A robot vacuum's main brush is an ABS tube driven at one end. This part closes the other end and carries the bearing there. Distances run along the axis from the tube's end face.

- Tube: 15 mm bore, 18 mm outside, with soft vanes out to 36 mm.
- Bearing: 4 × 9 × 4 mm, inner ring 5.6 mm outside, its near face 3.5 mm outside the tube.
- A fixed cam ring, 9.6 mm inside and 13.7 mm outside, comes to 1.9 mm from the tube's end.
- A hair cutter inside the tube follows that cam with a 2.2 mm round finger, 5.8 mm off the axis, which slides 1.3 mm. The finger's thicker carrier stays at least 11 mm inside the tube.
- The brush turns at 1,200 rpm with up to 8 N across this end.
- Hair must be kept away from the bearing.
- 200,000 a year are needed.

ABS bonds well to the ABS tube, so I mould the plug in it and glue it in. A spigot 9.5 mm long fills the bore and stops short of the cutter's carrier.

Outside the tube there is 1.9 mm before the cam. A flange 1.5 mm thick uses most of it and leaves 0.4 mm. At 26 mm diameter it stands well proud of the tube, as a fence against hair creeping toward the bearing.

The bearing needs a steel journal, so a 4 mm pin is pressed into the centre. Only the outer 5 mm of the hole grips; the rest is eased, which keeps the pressing force down. A cone round the pin narrows to the size of the bearing's inner ring, touches nothing else, and passes inside the cam.

The cutter's finger goes through a 2.4 mm hole in the flange, and a slot in the spigot gives it free passage. A ring-shaped recess from the inner end keeps the walls thin, so that the spigot stays round.

The part in FreeCAD (millimetres):

```python
"""Brush plug. z = 0 is the flange's outer face, 1.5 mm outside the tube's end face; +z points into the tube."""

import math
import FreeCAD as App
import Part
from FreeCAD import Vector

DRAFT = 0.6  # degrees
SLOPE = math.tan(math.radians(DRAFT))
PLAY = 0.2  # running fit of moulded pieces
KNURL = 0.02  # a knurled pin in its hole; the knurl itself is not drawn
BEARING_684 = (4, 5.6, 9, 4)


def rect(x0, x1, y0, y1, z):
    return Part.makePolygon([Vector(x0, y0, z), Vector(x1, y0, z), Vector(x1, y1, z), Vector(x0, y1, z), Vector(x0, y0, z)])


def cylinder(d, start, end, at=(0, 0)):
    return Part.makeCylinder(d / 2, end - start, Vector(at[0], at[1], start))


def cone(d, start, end, draft=DRAFT):
    """A round solid with the diameter d at its start; it narrows toward the end by the draft."""
    length = abs(end - start)
    end_radius = d / 2 - length * math.tan(math.radians(draft))
    return Part.makeCone(d / 2, end_radius, length, Vector(0, 0, start), Vector(0, 0, end - start))


BRUSH_ENDS = (-85, 77)
BRUSH_CORE = 18
BRUSH_BORE = 15
IDLE_X = -87
FINGER_D = 2.2
FINGER_R = 5.8


def brush_plug():
    flange = cylinder(BRUSH_CORE + 8, 0, 1.5)  # flange against hair
    return flange.fuse(cone(BRUSH_BORE - 0.05, 1.5, 11))


shoulder = IDLE_X - BRUSH_ENDS[0]
plug = brush_plug()
plug = plug.fuse(cone(BEARING_684[1] + 2, 0, shoulder, 26))  # shoulder for the inner ring
plug = plug.cut(cone(BRUSH_BORE - 3.4, 11, 1.8, 1.5).cut(cone(7, 11, 1.8, -1.5)))

# way for the cutter's finger
inset = (11 - 1.5) * SLOPE
way = Part.makeLoft([
    rect(-2 + inset, 2 - inset, 4.2 + inset, BRUSH_BORE - inset, 1.5),
    rect(-2, 2, 4.2, BRUSH_BORE, 11),
], True, True)
plug = plug.cut(way)

plug = plug.cut(cylinder(FINGER_D + PLAY, 0, 1.5, (0, FINGER_R)))
plug = plug.cut(cylinder(BEARING_684[0] - KNURL, shoulder, 3))
plug = plug.cut(cone(BEARING_684[0] + 2 * (11 - 3) * SLOPE, 11, 3))

result = plug.removeSplitter()
Part.show(result)
```
